- Job: carries the control electronics of a palm-size quadcopter and brings power to four motors. Two plastic shells clamp it; their seats will follow its thickness.
- Datum: centre axis, camera toward −y.
- Motors: 6.0 mm cans at (±16, ±16), held by the lower shell. They are inserted from above through the fitted board, with two 0.4 mm leads folded up on the side facing the centre.
- A light 0.6 mm deep and 1.7 mm wide shines outward beyond each motor, inside a pod of 4.4 mm radius.
- Locating pegs: 1 mm, 15.1 mm out on the diagonals.
- Camera ribbon: rear face at y −9.45, 6.6 mm wide.
- Side walls: inner faces at x ±9.25 at their nearest. Rear wall: outer face at y 10.95.
- Antenna cable, 1.13 mm, rises at (8.2, 0) and leaves toward +x.
- Switch at y 8.7, with 0.75 mm bosses at x ±1.5. Battery leads arrive from below at (±5.4, 6.9).
- 100,000 a year.

Motors at the corners and electronics in the middle call for an X. I rout it from 0.8 mm FR-4, with 5 mm arms, so that tracks replace wires out to each motor.

Every arm ends in a ring, 8 mm outside and 6.3 mm inside. The can passes with 0.15 mm clearance all round, and the shell alone locates it. A 1.5 mm keyhole on the ring's inner side lets both leads come up to be soldered on top. Outside the motor the tip reaches 4.3 mm from its axis, which gives the light a place and stays 0.1 mm inside the pod.

The peg holes are 1.3 mm, loose enough for four pegs at once. The front edge is straight at y −9.3, just behind the ribbon. The sides curve in to x ±9.05, 0.2 mm off the walls, and an open notch 1.53 mm wide lets the antenna cable be laid in from the side. The rear edge runs out to y 10.7 to carry the switch. The inner corners at both ends of each arm have a 1 mm radius for the router.

CAD program (CadQuery, mm):

```python
"""Flight board."""

import math
import cadquery as cq

MOTOR_SQUARE = 32
ARM = MOTOR_SQUARE / math.sqrt(2)  # centre to motor axis
ARM_ANGLES = {"front left": -45, "front right": -135, "rear right": 135, "rear left": 45}
UPPER_WALL = 0.9
PLAY = 0.1
CHEEK_SIDE = 10.15
POD_R = 4.4
POST_AT = 15.1
PEG_HOLE = 1.3
BOARD_T = 0.8
BOARD_FRONT, BOARD_REAR, BOARD_ROOT, BOARD_ARM_W, ROUTER_R = 9.3, 10.7, 13.6, 5, 1
REAR_SLOT_W = 9.6  # width of the slot in the shells' rear wall, in which the board's rear edge lies under the switch
RING_R, RING_BORE, TIP_R = 4, 6.3, 3  # the ring clears the motor by 0.15 all round
KEYHOLE_AT, KEYHOLE_W = 18.7, 1.5  # a slot off the ring, through which the motor's leads come up
CELL_PADS = [(5.4, 6.9), (-5.4, 6.9)]
CELL_PAD_HOLE = 0.8
SWITCH_Y = 8.7
SWITCH_BOSSES = (1.5, -1.5)
SWITCH_BOSS_HOLE = 0.9
SENSOR_W = 6.6
COAX_D = 1.13
COAX_RISE_X = 8.2


def corners(radius):
    return cq.Workplane("XY").polarArray(radius, ARM_ANGLES["rear left"], 360, 4)


def board_arms():
    """The arms of the flight board: the ring round the motor, and the tip that carries the LED."""
    return (
        corners((CHEEK_SIDE + ARM) / 2).rect(ARM - CHEEK_SIDE, BOARD_ARM_W).extrude(BOARD_T)
        .union(corners(ARM).circle(RING_R).extrude(BOARD_T))
        .union(corners(ARM + POD_R - PLAY - TIP_R).circle(TIP_R).extrude(BOARD_T))
    )


def is_routed(edge):
    """The upright edges at the arms' roots and rings, and at the ends of the front and rear edges."""
    c = edge.Center()
    across = abs(abs(c.x) - abs(c.y)) / math.sqrt(2)
    return (
        math.isclose(across, BOARD_ARM_W / 2, abs_tol=1e-3)
        or math.isclose(c.y, -BOARD_FRONT, abs_tol=1e-3)
        or math.isclose(c.y, BOARD_REAR, abs_tol=1e-3)
    )


def flight_board():
    notch, inset = COAX_D + 0.4, UPPER_WALL + 2 * PLAY
    near, far = (BOARD_ROOT - BOARD_ARM_W / 2) / math.sqrt(2), (BOARD_ROOT + BOARD_ARM_W / 2) / math.sqrt(2)
    coax_notch = (
        cq.Workplane("XY")
        .center(COAX_RISE_X + notch / 2, 0)
        .slot2D(2 * notch, notch)
        .extrude(BOARD_T)
    )
    return (
        cq.Workplane("XY")
        .moveTo(-near, -far)
        .lineTo(-SENSOR_W / 2 - 1, -BOARD_FRONT)
        .lineTo(SENSOR_W / 2 + 1, -BOARD_FRONT)  # the straight edge backs the camera
        .lineTo(near, -far)
        .lineTo(far, -near)
        .threePointArc((CHEEK_SIDE - inset, 0), (far, near))
        .lineTo(near, far)
        .lineTo(REAR_SLOT_W / 2 + 1, BOARD_REAR)
        .lineTo(-REAR_SLOT_W / 2 - 1, BOARD_REAR)
        .lineTo(-near, far)
        .lineTo(-far, near)
        .threePointArc((-(CHEEK_SIDE - inset), 0), (-far, -near))
        .close()
        .extrude(BOARD_T)
        .union(board_arms())
        .cut(coax_notch)
        .edges("|Z")
        .filter(is_routed)
        .fillet(ROUTER_R)
        .cut(corners(ARM).circle(RING_BORE / 2).extrude(BOARD_T))
        .cut(corners((KEYHOLE_AT + ARM) / 2).slot2D(ARM - KEYHOLE_AT, KEYHOLE_W).extrude(BOARD_T))
    )


board = (
    flight_board()
    .faces(">Z")
    .workplane(origin=(0, 0, 0))
    .polarArray(POST_AT, ARM_ANGLES["rear left"], 360, 4)
    .hole(PEG_HOLE)
    .pushPoints(CELL_PADS)
    .hole(CELL_PAD_HOLE)
    .pushPoints([(x, SWITCH_Y) for x in SWITCH_BOSSES])
    .hole(SWITCH_BOSS_HOLE)
)

result = board
```
